Suction air in a cleaning robot crosses a fixed wall on its way from a removable cassette to the fan. A seal is needed on each side of that wall, the same for both.

- The air opening is 44 × 11 mm with 3 mm corners; take its centre as datum.
- The facing surfaces are 2.0 mm apart. The cassette meets the wall squarely. The fan's hood is lowered along the wall once the rings are on, and a rib 1.5 mm high locates its foot.
- On the fan's side, the face curves away at a radius of 4 mm from both short ends of the opening.
- On the cassette's side, solid wall ends 1.6 mm above the opening. A lid seal 2.1 mm high follows, then the lid's edge, all flush.
- Suction reaches 5 kPa, in dusty and damp air.
- The cassette comes out and goes back by hand, so the seal must push back only lightly.
- 120,000 a year, two to a robot.

Light pressure and uneven faces suit soft foam better than solid rubber. I cut rings from 3 mm sheet, which the 2 mm gap squeezes by a third.

The ring is 52 × 19 mm outside, a band 4 mm wide round an opening of the duct's own size. Above the opening this width is needed: 1.6 + 2.1 = 3.7 mm of wall and lid seal are bridged, and the last 0.3 mm touches the lid's edge.

At the short ends the fan's face curves away. The foam follows until the gap reaches 3 mm, which is √(4² − 3²) = 2.6 mm out, so part of the band still seals there.

One rule die cuts the ring in a single stroke. The rings are glued to the fixed wall, where the cassette can't drag them off. The fan's hood could: lowered straight into place, it would scrape over its ring with 3 − 2 = 1 mm of overlap. So it is lowered 1.5 mm back from its place, pressed toward the wall just above its rib, and only then pushed down the last 1.5 mm.

The part in CadQuery (millimetres):

```python
"""Foam gasket."""

import cadquery as cq

OUTLET_SIZE = (44, 11)
FOAM = 3


def plate(size, thick, r):
    """A rectangular plate about its middle, with round corners."""
    return (
        cq.Workplane("XY")
        .rect(*size)
        .extrude(thick)
        .edges("|Z")
        .fillet(r)
    )


def grown(size, by):
    return size[0] + 2 * by, size[1] + 2 * by


result = plate(grown(OUTLET_SIZE, 4), FOAM, r=7).cut(plate(OUTLET_SIZE, FOAM, r=3))
```
